A clamp's lever, once shut, needs a lock that a technician can push in and pull out by hand.

- The lock crosses two link cheeks, 19.3 mm over their outer faces, with 2.6 mm holes. Between them lies the lever, 16 mm wide, with a 2.0 mm hole. The holes are offset and leave at least 1.5 mm clear.
- Metal reaches about 4 mm beyond the holes' centre on the side nearest the edge.
- It must not shake out, and must release without a tool.
- It hangs for good in the loop of a lanyard, a 1.6 mm coated rope.
- It carries no clamping load. Someone pulling the locked lever with 100 N puts about 490 N across it, shared by two shear planes.
- Room air and alcohol, up to 130 °C. Yearly need: 10,000.

One piece of 1.2 mm stainless 301 spring wire does the locking, the holding and the hanging, and a wire former bends it in one run.

The wire passes the opening with at least 0.3 mm to spare. If the locked lever is pulled, shear is 490 / (2 x 1.13) = 217 MPa, modest for spring wire.

The straight leg is 36.3 mm long. The return arm ends in a hook 31.7 mm from the coil's centre, so the 19.3 mm of link fits between coil and hook. The leg springs into the hook and stays there until it is pressed aside.

The coil has 1.5 turns at 5.3 mm mean radius. It supplies the spring, and its 9.4 mm opening takes the rope's loop. It also sets the arm 10.6 mm from the leg, well clear of the metal beyond the holes.

CAD program (build123d, mm):

```python
"""Safety pin. A straight leg, a coil, and an arm whose hook holds the leg against the coil's spring."""

from build123d import *

WIRE_D, COIL_R, COIL_TURNS, COIL_PITCH = 1.2, 5.3, 1.5, 1.3
LEG_L, ARM_DROP, KNEE_R, HOOK_R, HOOK_L = 36.3, 31.7, 2.5, 2.4, 2.5
COIL_RISE = COIL_TURNS * COIL_PITCH
HOOK_X = COIL_R - ((HOOK_R - WIRE_D)**2 - (HOOK_R - COIL_RISE)**2) ** 0.5  # the leg bears on the hook

with BuildPart() as part:
    with BuildLine() as path:
        leg = Line((COIL_R, -LEG_L), (COIL_R, 0))
        coil = Helix(COIL_PITCH, COIL_RISE, COIL_R)
        arm = FilletPolyline(coil @ 1, (-COIL_R, -ARM_DROP, COIL_RISE), (HOOK_X, -ARM_DROP, COIL_RISE), radius=KNEE_R)
        hook = TangentArc(arm @ 1, arm @ 1 - (0, 0, 2 * HOOK_R), tangent=(1, 0, 0))
        Line(hook @ 1, hook @ 1 - (HOOK_L, 0, 0))
    with BuildSketch(Plane(leg @ 0, z_dir=leg % 0)):
        Circle(WIRE_D / 2)
    sweep(path=path.wire())

result = part.part
```
